Housing of a low pneumatic gripper on a robot arm. It holds the cylinder and guides three jaws. Heights count from the mounting face, angles from one jaw.

- Jaws 20.9 wide and 15.9 high slide 6.6 mm at 0, 120 and 240°, soles at 34. They are greased steel.
- A plate covers them at 50: six M5 screws on radius 34, 26.5° either side of each jaw; two 4 mm pins on radius 25.6, in two of the plate's three holes midway between jaws.
- Piston: bore 60, lower stop at 9, travel 8.4. Its upper stop face is 8 above its underside; its rim, outside 27 diameter, reaches 9. Rod 16, sealed by a 16 x 2 O-ring in the housing; a wedge on its end moves the jaws and takes up the middle from 34.5 to 48.9.
- End cap: 63 bore up to 9, held by a DIN 472 63 x 2 circlip.
- Adapter: three M4 screws from above on radius 36.7, midway between jaws; 4 mm dowels there at 30 and 210°.
- Two 4 mm round switches at 80 and 160°, fitted with the gripper mounted.
- Air 6.9 bar, M5 fittings. Light. 500 a year.

The body must be light and still give steel jaws a hard track, so it is 6061-T6, turned from both ends, milled, and hard anodised. It is 82 mm across.

The roof lies at 9 + 8 + 8.4 = 25.4 mm and is the upper stop. Outside a 25 mm hub it is recessed by 2.2 mm, because the piston's rim runs 1 mm past the stop. The hub keeps the rod's bore 8.6 mm long, of which the seal's groove and the chamfers leave 5.1 mm to bear, and 6.4 mm of metal stays between the recess and the jaws' floor.

The guides are 21 mm wide, with chamfered top edges to lead the jaws in. A 20° cone leads the piston's seal from the cap's bore into the cylinder.

Scallops between the jaws, 10 mm wide and down to 27.5 mm, let the M4 heads in from above. Each switch groove is a 4.2 mm hole with a 3.2 mm mouth. Above 25 mm it opens to 4.4 mm, so that a switch drops in from the side and slides down.

The part in build123d (millimetres):

```python
"""Body C."""

import math
from collections import namedtuple
from build123d import *

PIPE = 9.728  # G1/8, ISO 228
PITCH = {2: 0.4, 2.5: 0.45, 3: 0.5, 4: 0.7, 5: 0.8, 6: 1, 8: 1.25, PIPE: 0.907}  # ISO 261 coarse, and the pipe thread
CORE = {2: 1.6, 2.5: 2.05, 3: 2.5, 4: 3.3, 5: 4.2, 6: 5, 8: 6.8, PIPE: 8.8}  # tap drills
THIN_HEAD = (9, 1.5, 3)
GLAND = {1.5: (1.2, 2), 2: (1.72, 2.65), 2.5: (2.2, 3.15)}  # O-ring cord: groove depth from the mating face, width; 1.5 is static, the others slide
DRILL_POINT = 140
REAM_STOCK, REAM_RUNOUT = 0.2, 0.6
LEAD, BREAK = 0.5, 0.3  # lead-in chamfers, broken edges
RAMP = 0.9  # the length of a 30 degree lead-in for an O-ring
EDGE = 0.4  # chamfer round the jaws' sliding faces
PISTON_PLAY = 0.15
SLIP = 0.03
PRESS = 0.02  # a dowel's press hole is reamed this much under
JAWS = (0, 120, 240)
BAYS = (60, 180, 300)  # midway between the jaws
Hole = namedtuple("Hole", "kind d depth through mouth seat point", defaults=(False, 0, None, DRILL_POINT))
PORT_FACE = 1  # depth of a port's spot face
M5_PORT = Hole("tap", 5, PORT_FACE + 4.5, mouth=BREAK)
PASSAGE_D = 2  # from a port to its chamber
PASSAGE_REACH = 2.1
SENSOR_SLOT, KEYHOLE_D = 3.2, 4.2  # C-slot for 4 mm round cylinder switches: its mouth, and the round behind it
FINGER_PIN = (3, 12)  # ISO 8734
PLATE_PIN = (4, 10)
WEDGE_PIN = (2.5, 6)
PLATE_PIN_IN = 7
WEDGE_PIN_IN = 4
GLUE_GAP = 0.1  # round and over a magnet
PLATE_PIN_HOLE = Hole("ream", PLATE_PIN[0] - PRESS, PLATE_PIN_IN, mouth=BREAK)
PISTON_PIN_HOLE = Hole("ream", WEDGE_PIN[0] + SLIP, WEDGE_PIN[1] - WEDGE_PIN_IN + 0.3, mouth=BREAK)


class Band:
    """A split PTFE guide band under a piston's seal: it takes the side load, and the rim stays clear of the bore."""
    width, thick, gap = 2.4, 1.5, 2
    groove_w, groove_depth = 2.5, 1.55  # ISO 10766
    rim_t, rim_play, z, seal_z = 8.3, 0.4, 2.15, 5.8  # heights count from the rim's lower face


class Piston60:
    bore, rod, bolt, bolt_l = 60, 16, 6, 16
    height, boss, boss_d = 8, 1, 26  # the bosses are the end stops, and let the air under the faces
    face, seal_z = height - boss, height / 2
    socket, recess, recess_d = 1.5, 1.5, 12  # for the rod's end; for the bolt's sealing washer
    clear_d, pin_r = 6.6, 5.6
    magnet, magnet_r, magnets = (6, 4), 23.7, (-36, 36)  # 5 mT or more at the switch grooves
    seal, rod_seal = (55, 2.5), (16, 2)


class PistonC(Piston60):
    """C is too low for a long rod bearing, so its piston is the second guide; the rim stands round the upper stop."""
    boss, dish_d = 0.7, 27
    face, seal_z = boss + Band.rim_t, boss + Band.seal_z
    magnets = (-40, 40)


SLOPE = 38  # of the hooks to the axis
JAW_PER_LIFT = math.tan(math.radians(SLOPE))


class SmallHook:
    plate, reach = 6, 22.5  # reach: where the floor of the jaw's slot meets the wedge's underside
    tip_r = 20.7  # the blunt tip finds the slot of a jaw that stands 1 mm off its place
    arm, neck, slot, blend = 10, 5, 3, 16
    thread = 14


class Tee:
    neck, flange, flange_h, under_cut = 14, 24, 4, 24.4
    run_out = 1  # a round groove for the grinding wheel at the foot of the neck
    height, proud = 15.7, 0.8  # of the jaw; above the body
    flat, bevel = 10, 20  # the jaw's end: flat width, angle of the bevels beside it
    pin_pitch, pin_out = 19, 6.5
    pin_hole = Hole("ream", FINGER_PIN[0] - PRESS, FINGER_PIN[1] - pin_out, mouth=BREAK)
    screw_hole = Hole("tap", 5, 6.5, mouth=BREAK)


MASTER = 240  # the jaw from which A's switches and bracket are set out


class A:
    name, at, turn = "A", (26, -11), -16.3
    dia, height, base = 80, 63, 5.5
    taper_z, top_r, edge_r = 52, 38.5, 2
    waist_z, waist_w, waist_depth = 30, 1.6, 0.8
    cover_d, cover_t, cover_play, notch_play = 51.2, 2.5, 0.6, 0.3
    cover_screw_r, cover_screw_l, oil_r = 20.7, 8, 11.7
    cover_hole = Hole("drill", 3.4, cover_t, True, mouth=1.7)  # ISO 10642 M3
    cover_thread = Hole("tap", 3, 6.5, mouth=BREAK)
    oil_hole = Hole("drill", 2, cover_t, True)
    relief_at, relief_r, relief_z = 42.7, 12, 32.5
    mount_r, mount_d = 35.3, 5.5  # for M5
    sensor_r, sensor_y, sensors = 35.3, (0,), (MASTER - 36, MASTER + 36)
    ports, spot_d = ((-45, 11.5), (-15, 23.2)), 10.5  # opens, closes
    port, air_d = M5_PORT, PASSAGE_D
    purge_at, purge = (-23.5, 44.5), Hole("tap", 3, 5.5, seat=(5, 0.5))
    bracket_at, bracket = (MASTER, 28), Hole("tap", 2.5, 4)
    index_at, index_z = MASTER - 10.7, (32, 47)
    jaw_in, jaw_out, pin_x = 13, 39.6, 16.5
    stroke, drawn = 6.6, 0
    piston, hook, clocked = Piston60, SmallHook, MASTER
    bore, floor, seal = piston.bore, 9.5, (57, 1.5)
    lift = stroke / JAW_PER_LIFT  # the piston's stroke
    roof = floor + piston.height + lift
    sole = height + Tee.proud - Tee.height
    wedge_z, nose, nose_top = 45.7, 7.5, 60.2
    channel = 15  # the wedge's way into the jaw; beside it the flanges run on to the nose
    well_d, well_z = 26, 42.5
    pocket_w, pocket_r, pocket_corner = 12, 22, 3.5  # room for the wedge's arms under the guides
    bolt_room = (14, 3.5 + 0.7)
    pilot = (40, 1.5)
    screw_r, screw, screw_l = 34.8, 4, 10
    screw_hole = Hole("drill", 4.5, base, True, seat=(7.5, 3))
    screw_thread = Hole("tap", 4, 9, mouth=BREAK)
    dowel_r, dowel_d, dowels, clock_at = 35, 4, (42, 222), 90
    grip, payload, seconds = 1219, 7.8, 0.05  # newtons at all three jaws, kg, one stroke


class C:
    name, at, turn = "C", (-85.2, 10.4), -46.4
    dia, height, plate_t = 82, 55, 5
    top = height - plate_t
    notch_x, notch_w, notch_corner = 18, 13.6, 1.1
    screw_r, screw_angle, screw_l = 34, 26.5, 12
    screw_hole = Hole("drill", 5.5, plate_t, True, seat=(10, THIN_HEAD[1] + 0.1))
    pin_r, pins = 25.6, BAYS[:2]
    relief_at, relief_r, relief_z = 37.5, 5, 27.5
    guide_w, sole, jaw_out = 21, 34, 41
    top_x = (20.7, 28.7, 36.7)  # dowel, screw, dowel
    end_y, end_z = 6.5, (3.6, 10.7)  # dowels, screws
    finger_pin, finger_screw = Hole("ream", 3, 5, mouth=BREAK), Hole("tap", 4, 6, mouth=0.5)
    stroke, drawn = 6.6, 2
    piston, hook, clocked = PistonC, SmallHook, 120
    bore, floor, cone, cone_angle = piston.bore, 9, 0.6, 20  # the cone leads the piston's seal in
    lift = stroke / JAW_PER_LIFT
    roof = floor + piston.height + lift
    hub_d, recess_d, recess = 25, 59.8, 2.2  # round the rod's bearing the roof makes room for the piston's rim
    wedge_z, nose, nose_corner = 34.5, 6.5, 1
    channel = 13  # beside it the jaw's cheeks run on to the nose
    well_d = 26
    screw_thread = Hole("tap", 5, 12, mouth=BREAK)
    cap_d, cap_boss, seal = 63, (30, 2), (60, 1.5)
    clip_z, clip_t, clip_slot, clip_groove = 2.5, 2, 2.15, 66  # DIN 472 63 x 2
    cap_z = clip_z + clip_t + 0.1
    bolt_room = A.bolt_room
    mount_r, mount_d = 36.7, 4.5  # for M4
    sensor_r, sensors, sensor_top = 36.7, (clocked + piston.magnets[0], clocked + piston.magnets[1]), 30
    drop_w, drop_z = 4.4, 25  # from here up a groove is open: the switch drops in from the side and slides down
    ports, spot_d = ((clocked - 15, floor + 1), (clocked + 15, roof + 1)), 12
    port, air_d = M5_PORT, PASSAGE_D
    dowel_r, dowels, dowel_hole = 36.7, (30, 210), Hole("ream", 4, 6, mouth=BREAK)
    grip, payload, seconds = A.grip, 7.8, 0.05


def polar(r, angle):
    return r * math.cos(math.radians(angle)), r * math.sin(math.radians(angle))


def turned_by(point, angle):
    c, s = polar(1, angle)
    return point[0] * c - point[1] * s, point[0] * s + point[1] * c


def ring_of(r, angles):
    return [polar(r, a) for a in angles]


def at_jaws(*points, jaws=JAWS):
    return [turned_by(p, a) for a in jaws for p in points]


def outline(points, plane=Plane.XY):
    """A polygon; a third number on a corner rounds it."""
    with BuildSketch(plane) as sketch:
        Polygon(*[p[:2] for p in points], align=None)
        for p in points:
            if len(p) == 3:
                fillet(sketch.vertices().sort_by_distance((p[0], p[1], 0))[0], p[2])
    return sketch.sketch


def section(points):
    """Half section (r, z) of a turned piece."""
    return outline(points, Plane.XZ)


def groove(root_r, open_r, z, width, ramps=(0, 0)):
    """ramps: how deep a lead-in cuts the lower and the upper edge, where an O-ring has to pass them."""
    points = []
    for side, ramp in zip((-1, 1), ramps):
        edge = z + side * width / 2
        mouth = [(open_r + math.copysign(ramp, root_r - open_r), edge)] if ramp else []
        points += [(root_r, edge), *mouth, (open_r, edge + side * ramp * RAMP / LEAD)][::-side]
    return section(points)


def outer_gland(bore, ring, z):
    """Root radius, mouth radius, middle and width of an O-ring groove on a piston or spigot."""
    depth, width = GLAND[ring[1]]
    return bore / 2 - depth, bore / 2, z, width


def inner_gland(rod, ring, z):
    depth, width = GLAND[ring[1]]
    return rod / 2 + depth, rod / 2 - 0.1, z, width


def pilot_drill(hole):
    """Diameter and full-diameter depth of the drill that goes first."""
    if hole.kind == "tap":
        return CORE[hole.d], hole.depth + (0 if hole.through else 3 * PITCH[hole.d])
    if hole.kind == "ream":
        return round(hole.d - REAM_STOCK, 1), hole.depth + (0 if hole.through else REAM_RUNOUT)
    return hole.d, hole.depth


def point_of(d, angle=DRILL_POINT):
    return d / 2 / math.tan(math.radians(angle / 2))


def cutter(hole):
    """The room that a hole takes, from just above z = 0 downward."""
    r, (d, depth) = hole.d / 2, pilot_drill(hole)
    z = -hole.seat[1] if hole.seat else 0
    rim = hole.seat[0] / 2 if hole.seat else r + hole.mouth
    points = [(0, BREAK), (rim, BREAK)] + ([(rim, z)] if hole.seat else [])
    points += [(r + hole.mouth, z), (r, z - hole.mouth)] if hole.mouth else [(r, z)] if hole.seat else []
    points += [(r, -hole.depth)]
    if depth > hole.depth:
        points += [(d / 2, -hole.depth), (d / 2, -depth)]
    points += [(0, -depth - (0 if hole.through or hole.kind == "flat" else point_of(d, hole.point)))]
    with BuildPart() as room:
        revolve(section(points), Axis.Z)
    return room.part


def holes(hole, points, z, from_below=False):
    """A pattern of upright holes that start at height z."""
    tool = cutter(hole)
    return [Pos(x, y, z) * Rot(X=180 * from_below) * tool for x, y in points]


def radial(hole, angle, r, z, y=0):
    """A hole that points at the axis from radius r."""
    return Rot(Z=angle) * Pos(r, y, z) * Rot(Y=90) * Rot(Z=45) * cutter(hole)


def port_holes(g):
    """For each port its angle, and height and hole of the thread and of the passage to the chamber."""
    across, top = (C.recess_d, C.roof + C.recess) if g is C else (g.bore, g.roof)
    port = g.port._replace(seat=(g.spot_d, PORT_FACE))
    passage = Hole("drill", g.air_d, (g.dia - across) / 2 + 0.6)
    ends = (g.floor + PASSAGE_REACH - g.air_d / 2, top - PASSAGE_REACH + g.air_d / 2)
    aside = (CORE[port.d] - g.air_d) / 2 - 0.1  # the drill passes inside the thread
    return [(angle, [(z, port), (min(max(end, z - aside), z + aside), passage)]) for (angle, z), end in zip(g.ports, ends)]


def ports(g):
    return [radial(hole, angle, g.dia / 2, z) for angle, drilled in port_holes(g) for z, hole in drilled]


def spokes(width, start, end, corner=0):
    """Three bars along the jaws."""
    with BuildSketch() as sketch:
        with PolarLocations((start + end) / 2, 3):
            RectangleRounded(end - start, width, corner) if corner else Rectangle(end - start, width)
    return sketch.sketch


def reliefs(g):
    """The scallops between the jaws that clear the mounting screws."""
    with BuildSketch() as sketch:
        with PolarLocations(g.relief_at, 3, BAYS[0]):
            Circle(g.relief_r)
            if g.relief_at < g.dia / 2:
                Rectangle(2 * g.relief_r, 2 * g.relief_r, align=(Align.MIN, Align.CENTER))
    return sketch.sketch


def lifted(sketch, z):
    return Pos(Z=z) * sketch


def edges_at(builder, z):
    return builder.edges().filter_by(Plane.XY).filter_by_position(Axis.Z, z - 0.001, z + 0.001)


UP = (0, 0, 1)


def bore_mouth(d, z):
    """A 30 degree lead-in for an O-ring, at the lower end of a bore."""
    return [(d / 2 + LEAD, z), (d / 2, z + RAMP)]


def rod_bore(g, top):
    """From the cylinder's roof up the rod's bearing."""
    r = g.piston.rod / 2
    return [(g.bore / 2, g.roof), (r + BREAK, g.roof), (r, g.roof + BREAK), (r, top - LEAD), (r + LEAD, top)]


def rod_gland(g):
    return inner_gland(g.piston.rod, g.piston.rod_seal, g.roof + 3.2)


def mount_hole(g, start):
    return Hole("drill", g.mount_d, g.relief_z - start, True)


def body_c_outside():
    return [(C.dia / 2 - LEAD, 0), (C.dia / 2, LEAD), (C.dia / 2, C.top)]


def body_c_bore():
    cone = [(C.bore / 2 + C.cone, C.floor), (C.bore / 2, C.floor + C.cone / math.tan(math.radians(C.cone_angle)))]
    return bore_mouth(C.cap_d, 0) + [(C.cap_d / 2, C.floor)] + cone + rod_bore(C, C.sole)


def clip_groove():
    return C.clip_groove / 2, C.cap_d / 2, C.clip_z + C.clip_slot / 2, C.clip_slot, (0, C.cone)


def roof_recess():
    with BuildSketch() as sketch:
        Circle(C.recess_d / 2)
        Circle(C.hub_d / 2, mode=Mode.SUBTRACT)
    return sketch.sketch


def plate_screws():
    return at_jaws(polar(C.screw_r, -C.screw_angle), polar(C.screw_r, C.screw_angle))


def body_c_top_pattern():
    return [(C.screw_thread, plate_screws()), (PLATE_PIN_HOLE, ring_of(C.pin_r, BAYS))]


def body_c_foot_pattern():
    return [(mount_hole(C, 0), ring_of(C.mount_r, BAYS)), (C.dowel_hole, ring_of(C.dowel_r, C.dowels)), (Hole("drill", KEYHOLE_D, C.sensor_top), ring_of(C.sensor_r, C.sensors))]


def banded_rim(bore, z):
    r, top = (bore - Band.rim_play) / 2, z + Band.rim_t
    return [(r - BREAK, z), (r, z + BREAK), (r, top - BREAK), (r - BREAK, top)]


def band_groove(bore, rim_z):
    return bore / 2 - Band.groove_depth, bore / 2, rim_z + Band.z, Band.groove_w


def piston_outside(p):
    r, boss = (p.bore - PISTON_PLAY) / 2, p.boss_d / 2
    plain = [(r - LEAD, p.boss), (r, p.boss + LEAD), (r, p.face - LEAD), (r - LEAD, p.face), (boss, p.face), (boss, p.height)]
    return [(boss, 0), (boss, p.boss)] + (banded_rim(p.bore, p.boss) if p is PistonC else plain)


def piston_bore(p):
    r, z = p.rod / 2, p.height - p.socket
    dish = [(p.dish_d / 2, p.face), (p.dish_d / 2, p.height)] if p is PistonC else []
    seat = [(p.recess_d / 2, p.recess), (p.recess_d / 2, 0)] if p.recess else []
    return dish + [(r + BREAK, p.height), (r, p.height - BREAK), (r, z), (p.clear_d / 2, z), (p.clear_d / 2, p.recess)] + seat


def piston_grooves(p):
    return [outer_gland(p.bore, p.seal, p.seal_z)] + ([band_groove(p.bore, p.boss)] if p is PistonC else [])


def magnet_hole(p):
    return Hole("flat", p.magnet[0] + GLUE_GAP, p.magnet[1] + GLUE_GAP)


def piston_pattern(p):
    return [(p.face, magnet_hole(p), ring_of(p.magnet_r, p.magnets)), (p.height - p.socket, PISTON_PIN_HOLE, [(p.pin_r, 0)])]


def piston(p):
    with BuildPart() as disc:
        revolve(section(piston_outside(p) + piston_bore(p)), Axis.Z)
        for sizes in piston_grooves(p):
            revolve(groove(*sizes), Axis.Z, mode=Mode.SUBTRACT)
        for z, hole, points in piston_pattern(p):
            add(holes(hole, points, z), mode=Mode.SUBTRACT)
    return disc.part


with BuildPart() as body:
    revolve(section(body_c_bore() + [(C.well_d / 2, C.sole), (C.well_d / 2, C.top)] + body_c_outside()[::-1]), Axis.Z)
    revolve(groove(*rod_gland(C)), Axis.Z, mode=Mode.SUBTRACT)
    revolve(groove(*clip_groove()), Axis.Z, mode=Mode.SUBTRACT)
    extrude(lifted(roof_recess(), C.roof), C.recess, UP, mode=Mode.SUBTRACT)
    extrude(lifted(spokes(C.guide_w, 0, C.dia), C.sole), C.height, UP, mode=Mode.SUBTRACT)
    chamfer(edges_at(body, C.top).filter_by(GeomType.LINE), EDGE)  # lead-in for the jaws
    extrude(lifted(reliefs(C), C.relief_z), C.height, UP, mode=Mode.SUBTRACT)
    for hole, points in body_c_top_pattern():
        add(holes(hole, points, C.top), mode=Mode.SUBTRACT)
    for hole, points in body_c_foot_pattern():
        add(holes(hole, points, 0, True), mode=Mode.SUBTRACT)
    for angle in C.sensors:  # mouths of the switch grooves
        with BuildSketch(Plane.YZ.rotated((0, 0, angle)).offset(C.sensor_r)):
            SlotOverall(2 * (C.sensor_top - 1), SENSOR_SLOT, rotation=90)
        extrude(amount=C.dia / 2, mode=Mode.SUBTRACT)
        with BuildSketch(Plane.YZ.rotated((0, 0, angle)).offset(C.sensor_r - C.drop_w / 2)):
            with Locations((0, C.top)):
                SlotOverall(2 * (C.top - C.drop_z), C.drop_w, rotation=90)
        extrude(amount=C.dia / 2, mode=Mode.SUBTRACT)
    add(ports(C), mode=Mode.SUBTRACT)

result = body.part
```
